Rain caught under a drone dock's landing deck runs down a hose and has to leave through the steel floor without wetting the electrics.

- The floor is 1.5 mm sheet with its underside 15 mm above the ground and a 10.1 mm hole.
- The hose has a 10 mm bore. It is pushed on from above and tied, and needs at least 20 mm to grip.
- Water must drip clear of the floor's underside and still have room to run off.
- The joint with the floor must be watertight for the life of the dock.
- No load beyond pushing the hose on.
- Two per dock, 200 a year.

A length of 10 × 1 mm steel tube fits both the hole and the hose as bought, so sawing is the only work. S235 can be welded all round to the floor and painted with it; a plastic fitting would need a seal.

The length is 30 mm. Of that, 4 mm stands out below, so drops fall from the pipe's end and do not creep along the floor. It leaves 11 mm to the ground. The floor takes 1.5 mm, and 24.5 mm remains above for the weld and the hose with its tie. The 8 mm bore passes the small leaves and grit that a narrower one would hold.

The part in build123d (millimetres):

```python
"""Drain pipe."""

from build123d import *

CUT = Mode.SUBTRACT
PIPE = (10, 1)
PIPE_L = 30


def rounds(axis, centres, d, a, b, mode=Mode.ADD):
    """Cylinders along an axis from a to b; a centre is given in the other two coordinates."""
    middle = (a + b) / 2
    spots = [{"x": (middle, u, v), "y": (u, middle, v), "z": (u, v, middle)}[axis] for u, v in centres]
    with Locations(*spots):
        Cylinder(d / 2, abs(b - a), rotation={"x": (0, 90, 0), "y": (90, 0, 0), "z": (0, 0, 0)}[axis], mode=mode)


def holes(axis, centres, d, a, b):
    rounds(axis, centres, d, a, b, CUT)


ORIGIN = [(0, 0)]


def round_tube(d, wall, length):
    with BuildPart() as tube:
        rounds("z", ORIGIN, d, -length / 2, length / 2)
        holes("z", ORIGIN, d - 2 * wall, -length / 2, length / 2)
    return tube.part


result = round_tube(*PIPE, PIPE_L)
```
